- A flat sliding shutter covers the guides of a milling table. The table's supports pass through its window, 168 mm across and 132 mm fore and aft, with corners of 6 mm radius.
- A felt skirt under the table's cover wipes the shutter round that window. This part stops the liquid that creeps past the felt, before it drips through.
- Measured from the window's middle, the skirt's inner edge is a rectangle 196 × 192 mm. It shifts 27 mm fore and aft each way as the table travels.
- Parts of the table's supports pass 3 mm above the shutter.
- It carries no load. Oil, diamond grit and silica slurry at pH 10 reach it.
- The shutter is hard-anodised aluminium; no screw may pierce it here.
- Make 30 a year.

What is needed is a low dam round a window, in a gap only 3 mm high. A closed ring laser cut from 2 mm 5052 sheet does it. It leaves 1 mm under the passing supports; 3 mm sheet would scrape. Nothing slides on the ring, so it needs no bearing plastic. It is hard anodised like the shutter and bonded on all round, which also seals the joint without holes.

The inside follows the window exactly, 168 × 132 mm with 6 mm corners, so it takes nothing from the opening.

The skirt sets the width. Fore and aft, its inner edge comes as near as 96 − 27 = 69 mm to the window's middle. The window's edge lies at 66 mm, which leaves 3 mm. The ring is therefore 3 mm wide, and the felt just reaches it at the ends of travel. A wider one would be pushed by the felt.

The model, in CadQuery:

```python
"""Upper curb. Inside the felt skirt, it keeps what gets past from the upper shutter's window."""

import cadquery as cq

XY_TRAVEL = 170
SHUTTER_TRAVEL = (58, 116)
WINDOW_HALF = 84
WAIST = 37
WAIST_ROOM = 2
CURB_W = 3
CURB_T = (3.5, 1.5, 2)
WINDOW_L = [2 * (WAIST + WAIST_ROOM) + XY_TRAVEL - travel for travel in SHUTTER_TRAVEL]

t = CURB_T[2]


def opening(margin=0):
    width, length = 2 * WINDOW_HALF, WINDOW_L[1]
    return (
        cq.Workplane("XY")
        .rect(width + 2 * margin, length + 2 * margin)
        .extrude(t)
        .edges("|Z")
        .fillet(min(6, width / 3) + margin)
    )


result = opening(CURB_W).cut(opening())
```
